This part holds a removable rotor arm on a passenger drone and passes its load into the hull. Its inner end is the datum. From there to 180 mm it sits in a frame sleeve of 60.2 mm bore, with M5 screw holes at 30 and 100 mm on its underside. It must reach 395 mm, where the hull's fairing and seal are well behind it.

The arm is a 50.5 mm tube that enters the outer end by 160 mm, with a rubber bung projecting 4 mm from its tip. A clamp collar surrounds the joint, and its M6 locking screw enters level, from the left as one looks out along the arm, 33 mm from the outer end. Arms from two other positions go in 170 and 180 mm and must not lock here. The rotors lift 1,000 N at 1,305 mm. It works in spray, and 120 are made yearly.

Bending peaks where the socket leaves its sleeve: 1,000 N × 1,125 mm. I use 7075-T6 tube ground to 60 mm outside, which slides into the sleeve with about 0.2 mm of play. The wall is 5.04 mm. Stress stays near 103 MPa, both at the sleeve and where the bore widens further out.

The stock bore of 49.9 mm is too small for the arm. Boring it to 50.6 mm for only 166 mm from the outer end leaves a step inside. That depth takes the right arm and its bung with 2 mm to spare. The arms that need 170 or 180 mm hit the step before their locking holes line up.

Two tapped M5 holes match the sleeve. The 6.2 mm locking hole goes through one side only, level with the axis, where lift bending hardly stresses the tube.

CAD program (CadQuery, mm):

```python
"""Upper socket. x runs outward from the inner end; z points down as fitted, so the M5 holes end up underneath."""

import cadquery as cq

ARM_INSERT = {"nose": 180, "middle": 160, "tail": 170}  # a shorter arm bottoms in a longer one's socket before it can be locked
SOCKET_D = 60
SOCKET_WALL = 5.04
SOCKET_BORE = 50.6
BUNG_ROOM = 6
SLEEVE_FROM = 80
SOCKET_SCREWS = (110, 180)
SOCKET_TO = {"nose": 535, "middle": 475, "tail": 475}
COLLAR_BAND = 33

row = "middle"
length = SOCKET_TO[row] - SLEEVE_FROM
socket_depth = ARM_INSERT[row] + BUNG_ROOM

tube = cq.Workplane("YZ").circle(SOCKET_D / 2).circle(SOCKET_D / 2 - SOCKET_WALL).extrude(length)
bore = cq.Workplane("YZ", origin=(length - socket_depth, 0, 0)).circle(SOCKET_BORE / 2).extrude(socket_depth)
tapped_holes = (
    cq.Workplane("XY")
    .pushPoints([(r - SLEEVE_FROM, 0) for r in SOCKET_SCREWS])
    .circle(5 / 2)
    .extrude(SOCKET_D)
)
# The locking screw's hole lies level, where lift doesn't stress the tube
locking_hole = cq.Workplane("XZ").center(length - COLLAR_BAND, 0).circle(6.2 / 2).extrude(SOCKET_D)

result = tube.cut(bore).cut(tapped_holes).cut(locking_hole)
```
